- Job: a fixing point inside the thin ABS skin of a robot's barrel. The skin is two halves, front and back, that meet in an upright plane.
- In that plane a 4 mm steel tab reaches out from the frame, with a 4.5 mm hole 150 mm from the barrel's axis. It ends at 157.5 mm. One of these parts lies against each face of the tab, and holds its half of the skin.
- The skin's inner radius is 171.2 mm at 15 mm below the hole, 167.5 mm level with it and 163.3 mm at 15 mm above.
- Only the rear half has an access hole, 10 mm wide, in line with the tab's hole.
- Load: 50 N, front to back, if someone tugs at the skin.
- 1,200 a year, one shape for all places.

A formed skin has no bosses, so the block is bonded in. ABS matches the skin, and a router cuts the outline from 10 mm sheet without any mould.

The outer end follows the barrel's curve, with 0.05 mm for the adhesive at the face away from the tab and up to 0.5 mm beside the tab. It is 30 mm high, which gives a bond of about 31 × 10 mm. The 50 N tug acts 17 mm from it: 850 N mm on a modulus of 517 mm³, or 1.6 MPa, which is modest for a bond between ABS parts.

One 5 mm hole serves both places. In the front block it takes a threaded M4 insert. In the rear block an M4 screw passes freely, on through the tab and into the front one. A single screw from behind thus clamps both halves. The hole sits 8 mm from the inner end, and the 10 mm thickness covers the 8 mm insert.

CAD program (build123d, mm):

```python
"""High block. x is measured outward from the barrel's axis, y up from the hole's middle, and z through the thickness from one face."""

import math
from functools import cache
from build123d import *

BARREL = (139, 225, -18.5, ((900, 20.5), (450, 18.5), (320, 31)))
BARREL_WALL = 3.0
TAB_T = 4
SEAM_FIXINGS = {"low": (124, 300, 30), "high": (150, 640, 30), "waist": (61, 832, 20)}  # screw x and z, height of tab and block
BLOCK_T = 10
BLOCK_GAP = 0.05
BLOCK_FACE = TAB_T / 2 + BLOCK_T
INSERT_HOLE = 5


def sin(degrees):
    return math.sin(math.radians(degrees))


def cos(degrees):
    return math.cos(math.radians(degrees))


def contour(outline, inset=0):
    """The edges of a turned outline in the xz plane, moved inward by inset."""
    r, z, lean, arcs = outline
    edges = []
    for radius, sweep in arcs:
        if radius:
            signed = math.copysign(radius, sweep)
            cr, cz = r - signed * cos(lean), z - signed * sin(lean)
            edges.append(Edge.make_three_point_arc(*[(cr + (signed - inset) * cos(a), 0, cz + (signed - inset) * sin(a)) for a in (lean, lean + sweep / 2, lean + sweep)]))
            lean += sweep
            r, z = cr + signed * cos(lean), cz + signed * sin(lean)
        else:
            start = Vector(r - inset * cos(lean), 0, z - inset * sin(lean))
            edges.append(Edge.make_line(start, start + Vector(-sin(lean), 0, cos(lean)) * sweep))
            r, z = r - sweep * sin(lean), z + sweep * cos(lean)
    return edges


@cache
def on_outline(outline, z, inset=0):
    """Radius and lean of a turned outline at a height."""
    edge, low, high = next(e for e in contour(outline, inset) if (e @ 1).Z >= z), 0, 1
    for _ in range(30):
        low, high = ((low + high) / 2, high) if (edge @ ((low + high) / 2)).Z < z else (low, (low + high) / 2)
    return (edge @ low).X, math.degrees(math.atan2(-(edge % low).X, (edge % low).Z))


UP = (0, 0, 1)


def bond_block(outline, hole):
    """A block from thick sheet that is bonded into a shell, with a hole for an insert or a screw.."""
    with BuildPart() as block:
        with BuildSketch():
            add(outline)
            with Locations(hole):
                Circle(INSERT_HOLE / 2, mode=Mode.SUBTRACT)
        extrude(amount=BLOCK_T, dir=UP)
    return block.part


level = "high"

x, z, height = SEAM_FIXINGS[level]
rim = [(math.sqrt(on_outline(BARREL, z + v, BARREL_WALL + BLOCK_GAP)[0] ** 2 - BLOCK_FACE ** 2), v) for v in (-height / 2, 0, height / 2)]

result = bond_block(Face(Wire([Edge.make_three_point_arc(*rim), *Wire.make_polygon([rim[2], (x - 8, height / 2), (x - 8, -height / 2), rim[0]], close=False).edges()])), (x, 0))
```
